A vehicle's kingpin needs a plate around it to carry its steering fittings. Datum: kingpin axis, x right, y forward, in mm.

The kingpin is of alloy steel 42CrMo4, and its collar is 150 in diameter. On top sit two steel stop blocks, mirrored; the right one has its corners near (164, 15), (187, −24), (241, 7) and (212, 57). Each takes a sideways knock of about 45 kN. A sensor needs M6 threads at (−126, −66) and (−105, −96). A locking cylinder needs M12 threads at (110, −94) and (139, −39). From below, four rubber springs of 50 diameter press at (±121, ±55).

Plate and kingpin rock together by ±5° about a fore-and-aft axis 115 below the plate's underside. Fixed cross webs stand at y ±105 to ±120, their tops 20 below the underside. Fixed plates begin at x ±260, level with ours.

We need 40 a year, for outdoor use.

Everything here sits in one plane, so I make a single flat plate: S355, 15 mm thick, laser-cut and tapped in a jig. It is welded to the kingpin's collar through a 150.4 mm hole, and the stop blocks are welded on top. The kingpin's 42CrMo4 hardens and cracks beside a cold weld, so collar and plate are preheated to about 250 °C for that joint and cooled slowly. The thickness gives the M12 threads more than their own diameter of grip.

The outline follows the rocking. The plate must reach x ±244 to carry the stops. Tilted by 5°, its ends move out to about 254 mm, still clear of the fixed plates at 260.

At x 244 the underside drops by some 22 mm, more than the 20 mm above the webs. So the plate is wide only between the webs. Its rear corners are cut back steeply, and where it crosses the rear web it is about 160 mm from the middle and clears by nearly 6 mm. The front edge stops at y 92, short of the front web. All corners have a 15 mm radius.

CAD program (FreeCAD, mm):

```python
"""Steering table."""

import math
import FreeCAD as App
import Part
from FreeCAD import Vector

SIDES = (-1, 1)


def both(*points):
    """Points and their mirror images, as one outline that runs round."""
    return [*points, *[(-p[0], *p[1:]) for p in reversed(points)]]


def swung(point, about, angle):
    a, u, v = math.radians(angle), point[0] - about[0], point[1] - about[1]
    return about[0] + u * math.cos(a) - v * math.sin(a), about[1] + u * math.sin(a) + v * math.cos(a)


AXLE_T = 15
TABLE = ((150, -114), (244, -25), (244, 6), (200, 80), (150, 92))  # it carries the steering stops, lock and reader
COLLAR_D = 150
READER = (141, -145)  # radius and angle of the steering sensor
LOCK_ANGLE = -28
LOCK_FEET = [(141, -31), (141, 31)]


def holes(d, places):
    return [Part.makeCylinder(d / 2, AXLE_T + 2, Vector(x, y, -1)) for x, y in places]


READER_SCREWS = [swung((READER[0], s * 18), (0, 0), READER[1]) for s in SIDES]
LOCK_SCREWS = [swung(at, (0, 0), LOCK_ANGLE) for at in LOCK_FEET]

corners = [Vector(x, y, 0) for x, y in both(*TABLE)]
table = Part.Face(Part.makePolygon(corners + corners[:1])).extrude(Vector(0, 0, AXLE_T))
table = table.makeFillet(15, [e for e in table.Edges if abs(e.CenterOfMass.z - AXLE_T / 2) < 0.01])
table = table.cut(holes(COLLAR_D + 0.4, [(0, 0)]) + holes(6, READER_SCREWS) + holes(12, LOCK_SCREWS))

result = table
Part.show(result)
```
